- Supports the far end of a tray hinge and the free end of the crank that lifts the tray.
- Coordinates: x from the robot's middle toward the hinge, heights from the floor.
- Hinge bush: 17 outside, 12 long with its flange of 23 x 1, which bears on the inner face, at (181, 205). Load up to 2 kN.
- Crank stub on the inner face at (85, 128): spigot 14 x 3, held by an M8 screw from outside. It carries 1.1 kN, 15 off the face.
- Two M8 x 1 proximity switches watch the crank's pin, 32 from the crank's axis, at (62.6, 105.1) and (101.0, 155.7). Their gap must be adjustable.
- Two spacers on the inner face at (44, 89) and (185, 177): spigots 10 x 3, M6.
- Base top at height 65, screwed from below.
- Obstacles: a moving axle clamp from x 102 outward, up to height 108; a wheel arch from x 141 outward, up to height 165; shell at x 199, and its ledge under the deck from x 169 outward, at height 223; deck at height 225.
- Yearly need: 300.

The obstacles draw the outline. The foot stops at x 97, beside the axle clamp. From height 105 the edge slopes outward, and it crosses the wheel arch at 167, about 2 above it. The hinge end is rounded to 14, which leaves 5.5 of metal round the bush and 4 under the shell's ledge.

The part is 12 mm 6061 plate, laser-cut. The seats for bush, stub and spacers and the switches' threads are then cut in one set-up, because the hinge and the crank's axis have to line up with their other ends.

The stub's load makes 1.1 kN x 15 = 16.5 N m. Its spigot sits in a 14 mm seat, 3.5 deep, and the M8 screw draws its collar onto the face. The switches screw straight into the plate, so turning them sets their gap.

The short foot has room for two M6 threads, at x 44 and 88, with a 4 mm dowel between them at x 67.

The model, in build123d:

```python
"""Rear post, lying on its outer face: y is the height from the floor, and the inner face is at z 12."""

import math
from functools import cache
from build123d import *

HINGE_X = 181
HINGE_Z = 205
ROCKER, CRANK, ROD = 55, 32, 115
OVERTRAVEL = 1  # degrees from the level tray to dead centre: it always reaches its rests
CRANK_X, CRANK_Z = 85, 128
STUB_SPIGOT = 14
SLEEVE_D = 17
SLEEVE_T = 1
POST_T = 12
POST_BOSS = 14
POST_BACK, POST_CHIN = 34, 167  # the chin clears the left wheel arch
REAR_FEET = (44, 88)
POST_DOWEL = 67
PILLARS = [(44, 89), (185, 177)]
SPIGOT_D = 10
SPIGOT_H = 3
BASE_Z = 60
BASE_T = 5
FLOOR_Z = BASE_Z + BASE_T
CLEAR = {3: 3.4, 4: 4.5, 5: 5.5, 6: 6.6, 8: 9}
DOWEL_D = 4
DOWEL_L = 10
PRESS = 0.02
UP = (0, 0, 1)
LEFT = (1, 0, 0)
AFT = (0, 1, 0)
FORE = (0, -1, 0)


def at(x, y, z, up=UP, along=None):
    """A place whose own z points up, and whose own x along."""
    return Plane((x, y, z), x_dir=along or (AFT if up[0] else LEFT), z_dir=up).location


def polar(r, angle, centre=(0, 0)):
    return centre[0] + r * math.cos(math.radians(angle)), centre[1] + r * math.sin(math.radians(angle))


def bearing_of(a, b):
    return math.degrees(math.atan2(b[1] - a[1], b[0] - a[0])) % 360


def corner_angle(a, b, opposite):
    return math.degrees(math.acos((a * a + b * b - opposite * opposite) / (2 * a * b)))


def crank_at(rocker):
    """The crank's angle for an angle of the rocker."""
    pin = polar(ROCKER, rocker, HINGE)
    return bearing_of(CRANK_AXIS, pin) + corner_angle(CRANK, math.dist(CRANK_AXIS, pin), ROD)


HINGE, CRANK_AXIS = (HINGE_X, HINGE_Z), (CRANK_X, CRANK_Z)
SPAN = math.dist(HINGE, CRANK_AXIS)
ROCKER_LOWEST, ROCKER_TIPPED = (bearing_of(HINGE, CRANK_AXIS) - corner_angle(SPAN, ROCKER, ROD + side * CRANK) for side in (-1, 1))
ROCKER_LEVEL = ROCKER_LOWEST - OVERTRAVEL
CRANK_LEVEL = crank_at(ROCKER_LEVEL)
CRANK_TIPPED = bearing_of(CRANK_AXIS, polar(ROCKER, ROCKER_TIPPED, HINGE))
END_SWITCHES = [tuple(round(v, 1) for v in polar(CRANK, angle, CRANK_AXIS)) for angle in (CRANK_LEVEL, CRANK_TIPPED)]


def rounded(corners, radius):
    with BuildSketch() as outline:
        with BuildLine():
            FilletPolyline(*corners, radius=radius, close=True)
        make_face()
    return outline.sketch


POST_FRONT_X = HINGE_X + POST_BOSS
REAR_POST = [(POST_BACK, FLOOR_Z), (97, FLOOR_Z), (97, 105), (137, POST_CHIN), (POST_FRONT_X, POST_CHIN), (POST_FRONT_X, HINGE_Z + POST_BOSS), (168, HINGE_Z + POST_BOSS),
             (88, 167), (POST_BACK, 101)]
FOOT_TAP = 13.5
FOOT_DRILL = 16.5
DOWEL_DEPTH = DOWEL_L - BASE_T


def post_outline(corners, window=None, foot=FLOOR_Z):
    """A post as seen on its inner face; it is round about the hinge."""
    with BuildSketch() as outline:
        Polygon(*[(x, foot if z == FLOOR_Z else z) for x, z in corners], align=None)
        fillet([v for v in outline.vertices() if v.Y > HINGE_Z], POST_BOSS)
        fillet([v for v in outline.vertices() if FLOOR_Z < v.Y < HINGE_Z - 1], 8)
        if window:
            add(rounded(window, 4), mode=Mode.SUBTRACT)
    return outline.sketch


def post(outline, feet, inner):
    """inner: the face that locates the bush's flange and the pillars; the foot's holes lie midway through the plate's thickness."""
    flip = inner.y_axis.direction.Y
    with BuildPart() as plate:
        extrude(outline, amount=POST_T, dir=UP)
        with Locations(inner * Pos(HINGE_X, flip * HINGE_Z)):
            CounterSinkHole(SLEEVE_D / 2, SLEEVE_D / 2 + SLEEVE_T, counter_sink_angle=90)
        with Locations(*[inner * Pos(x, flip * z) for x, z in PILLARS]):
            CounterBoreHole(CLEAR[6] / 2, SPIGOT_D / 2, SPIGOT_H + 0.5)
        with Locations(*[at(x, FLOOR_Z, POST_T / 2, FORE) for x in feet]):
            Hole(6 / 2, FOOT_TAP)
            Hole(5 / 2, FOOT_DRILL)
        with Locations(at(POST_DOWEL, FLOOR_Z, POST_T / 2, FORE)):
            Hole((DOWEL_D - PRESS) / 2, DOWEL_DEPTH + 1)
    return plate.part


@cache
def make_rear_post():
    with BuildPart() as plate:
        add(post(post_outline(REAR_POST), REAR_FEET, at(0, 0, POST_T)))
        with Locations((*CRANK_AXIS, POST_T)):
            CounterBoreHole(CLEAR[8] / 2, STUB_SPIGOT / 2, SPIGOT_H + 0.5)
        with Locations(*END_SWITCHES):
            Hole(8 / 2)  # M8 x 1
    return plate.part


result = make_rear_post()
```
